A pallet lifter's housing has a bright edge along each long side, which people see and brush against. Design that edge piece; 600 are needed a year, for dry halls.

Datum: centre of the housing, at the height of the wall flange that the piece stands on.

- The housing's outer face is at x = 280, with R52 corners centred on 228/±338. The gap in the wall ends 57.3° round each corner.
- The wall flange reaches in to x = 260 and has M4 nuts at x = 268, y = −305, 0 and 305.
- A cover sheet 2 mm thick lies with its underside 9 mm up. Its edge stops 2.8 mm inside the outer face. Its screws pass down to the nuts.
- A moving skirt runs at x = 251.5.
- The only load is the clamping of the M4 screws, at 1.5 Nm.

The piece fills the gap between flange and cover sheet and must follow two R52 corners without a joint. Bending a bar that tightly would mark the visible face, so I rout the whole shape from aluminium plate. The cutter leaves the bright face finished, and clear anodising protects it. Left square, the long outer edges could cut a hand that brushes past, so I round them by 0.5 mm, top and bottom, before anodising.

The section is 20 mm wide and 9 mm high, so it rests on the full flange and stays 8.5 mm from the moving skirt. Along the outside a lip 2.5 mm wide rises to 11 mm, flush with the cover sheet's top. The sheet lies in this rebate with a 0.3 mm seam and hides the screw holes.

Those holes are 5.5 mm for M4 screws. The extra play lets the fitter even out the seam before tightening. The ends stop at 57°, which leaves about 0.3 mm to the wall at each end.

The model, in build123d:

```python
"""Trim. The bright edge of a side. The cover sheet lies in its rebate."""

from math import cos, radians, sin
from build123d import *

CLEAR = {3: 3.4, 4: 4.5, 5: 5.5, 6: 6.6, 8: 9.0}
SHEET = 2
LENGTH = 780
WIDTH = 560
CORNER_R = 52
SIDE_X, END_Y = WIDTH / 2, LENGTH / 2
CORNER_X, CORNER_Y = SIDE_X - CORNER_R, END_Y - CORNER_R
FLANGE = 20
TRIM_H = 11
TRIM_LIP = 2.5
TRIM_WRAP = 57
TRIM_ROUND = 0.5  # on the long outer edges, which hands brush against
SIDE_SCREW_X, SIDE_SCREW_Y = 268, (-305, 0, 305)


def side_band(outer, inner, wrap):
    """A band along the right side, between two corner radii, that runs on round both corners by wrap degrees."""
    reach = 2 * CORNER_R
    x, y = CORNER_X + reach * cos(radians(wrap)), CORNER_Y + reach * sin(radians(wrap))
    with BuildSketch() as sketch:
        RectangleRounded(2 * (CORNER_X + outer), 2 * (CORNER_Y + outer), outer)
        RectangleRounded(2 * (CORNER_X + inner), 2 * (CORNER_Y + inner), inner, mode=Mode.SUBTRACT)
        Polygon((CORNER_X, CORNER_Y), (CORNER_X, -CORNER_Y), (x, -y), (WIDTH, -y), (WIDTH, y), (x, y), align=None, mode=Mode.INTERSECT)
    return sketch.sketch


with BuildPart() as part:
    extrude(side_band(CORNER_R, CORNER_R - FLANGE, TRIM_WRAP), TRIM_H - SHEET)
    extrude(side_band(CORNER_R, CORNER_R - TRIM_LIP, TRIM_WRAP), TRIM_H)
    with Locations(*[(SIDE_SCREW_X, y) for y in SIDE_SCREW_Y]):
        Hole(CLEAR[5] / 2)
    fillet(part.edges().filter_by(Axis.Y).group_by(Axis.X)[-1], TRIM_ROUND)  # runs on round both corners

result = part.part
```
